A trolley wheel turns on a fixed 70 mm pin between two side plates. Its bearing's inner ring, 70 mm bore and 85 mm outside, has to be kept 33 mm from the outer plate's inner face. Design the piece that does it, 160 a year.

It slides over the pin. A circlip with a 100 mm inner diameter turns with the wheel on this same side, and the piece passes through it. When the trolley runs askew, the wheel pushes sideways with up to 10 kN. The piece itself stands still. The wheel is assembled lying on a bench, then lifted between the plates.

A plain sleeve does the job, turned from S355 hollow bar so that little metal is wasted on the bore. Its length of 33 mm is the one size that matters, since it places the wheel over the rail.

The outside is 85 mm, the same as the bearing's inner ring. It therefore supports that ring's face but never touches the parts that turn, and 7.5 mm remains to the circlip all round. The bore is 70.2 mm, an easy slide on the pin.

Chamfers of 1 mm at both ends, inside and out, help the pin find its way in. They leave a contact ring from 72.2 to 83 mm, about 1,300 mm². With 10 kN of side force that is under 8 MPa, so ordinary structural steel is enough.

CAD program (CadQuery, mm):

```python
"""Short spacer."""

import cadquery as cq

LEAD_IN = 1  # chamfer on turned edges
SIDE_OUT = 60
ROLLER_BEARING = (70, 110, 54)  # NNF 5014: bore, outside, width
SPACER_D = 85

length = SIDE_OUT - ROLLER_BEARING[2] / 2

spacer = (
    cq.Workplane("XY")
    .circle(SPACER_D / 2)
    .circle((ROLLER_BEARING[0] + 0.2) / 2)
    .extrude(length)
    .edges("%CIRCLE")
    .chamfer(LEAD_IN)
)

result = spacer
```
